This shaft carries a cart's drive wheel and the last gear of its gearbox. Positions in mm along it, outward from the gear case's joint face.

- 6004 bearings (20 bore) at −12.5 to −0.5 and 32 to 44.
- Gear: bore 20, from 12 to 28, pressed on, 6 mm key. A loose 4 mm spacer follows it.
- Seal sleeve: bore 20, from 44 to 56.5.
- Wheel hub: bore 20 H7, 6 mm key, from 56.5 to 87. It must come off for repair.
- An M6 screw and thick washer on the hub's end clamp hub, sleeve, bearing, spacer and gear together.
- Load at the wheel's centre, 73: 600 N radial; 350 N sideways at the 100 mm tyre radius; 20 N m peak torque.
- Runs at 175 rpm. 400 a year.

Bending is greatest at the outer bearing, 35 mm from the wheel's centre: 600 × 35 + 350 × 100 = 56 N m. On 20 mm diameter that is 71 MPa, and it reverses with every turn. Heat-treated 42CrMo4 bears this with a wide margin, also beside the keyseats.

A 24 mm collar from −0.5 to 12 is the fixed point. The inner bearing sits against one side, and the end screw pulls the whole stack against the other.

Everything else slides on from the wheel's end, so the seats grow toward the collar: 19.97 mm for the removable hub, 20.01 for bearing and sleeve, 20.03 for the pressed gear. No piece has to be forced over a tighter seat than its own.

The shaft ends at 85, 2 mm short of the hub's face, so that the washer clamps the hub and not the shaft. The hub's key is 25 mm long and the gear's 14 mm, as their seats allow. The shaft is turned, keyseated, then ground on its seats.

The part in OpenSCAD (millimetres):

```openscad
// Wheel shaft.

$fn = 96;

HUB_Z = [56.5, 87];
GASKET_T = 0.5;
BIG_BEARING = [20, 42, 12];
SLOW_Z = 16;
SLOW_W = 12;
SLOW_HUB = [34, 4];
SHAFT_COLLAR = 24;
WHEEL_SEAT = 19.97;
END_THREAD = [12, 15];
GEAR_KEY = [6, 14, 3.5];  // DIN 6885: b, l, t1
WHEEL_KEY = [6, 25, 3.5];
GEAR_KEY_Z = 20;
WHEEL_KEY_Z = 70;

PRESS = 0.03;  // interference of a gear's seat
JOURNAL = 0.01;  // and of a bearing's (k6)
SHAFT_END = HUB_Z[1] - 2;  // short of the hub's face: the end screw clamps hub, sleeve, bearing, spacer and gear against the collar
SHAFT_STEPS = [  // diameter, from z, to z
    [BIG_BEARING[0] + JOURNAL, -GASKET_T - BIG_BEARING[2], -GASKET_T],
    [SHAFT_COLLAR, -GASKET_T, SLOW_Z - SLOW_HUB[1]],
    [BIG_BEARING[0] + PRESS, SLOW_Z - SLOW_HUB[1], SLOW_Z + SLOW_W],
    [BIG_BEARING[0] + JOURNAL, SLOW_Z + SLOW_W, HUB_Z[0]],
    [WHEEL_SEAT, HUB_Z[0], SHAFT_END]
];
SHAFT_LEAD = 0.8;
eps = 0.01;

// A shaft with a lead-in at each end.
module stepped(steps) {
    points = [for (s = steps, i = [1, 2]) [s[0] / 2, s[i]]];
    last = len(points) - 1;
    r0 = points[0][0];
    z0 = points[0][1];
    r1 = points[last][0];
    z1 = points[last][1];
    rotate_extrude()
        polygon(concat(
            [[0, z0], [r0 - SHAFT_LEAD, z0], [r0, z0 + SHAFT_LEAD]],
            [for (i = [1 : last - 1]) points[i]],
            [[r1, z1 - SHAFT_LEAD], [r1 - SHAFT_LEAD, z1], [0, z1]]
        ));
}

module keyseat(d, key, z) {
    width = key[0];
    length = key[1];
    deep = key[2];
    translate([d / 2 - deep, 0, z])
        rotate([90, 0, 90])
            linear_extrude(deep + 1)
                hull()
                    for (side = [-1, 1])
                        translate([0, side * (length - width) / 2])
                            circle(d = width);
}

// A blind hole from z down that ends in the drill's point.
module drilled(d, z, depth) {
    rotate_extrude()
        polygon([
            [0, z + eps], [0, z - depth - 0.3 * d],
            [d / 2, z - depth], [d / 2, z + eps]
        ]);
}

module end_thread(z) {
    translate([0, 0, z - END_THREAD[0]])
        cylinder(d = 6, h = END_THREAD[0] + eps);
    drilled(5, z, END_THREAD[1]);
}

difference() {
    stepped(SHAFT_STEPS);
    keyseat(BIG_BEARING[0], GEAR_KEY, GEAR_KEY_Z);
    keyseat(BIG_BEARING[0], WHEEL_KEY, WHEEL_KEY_Z);
    end_thread(SHAFT_END);
}
```
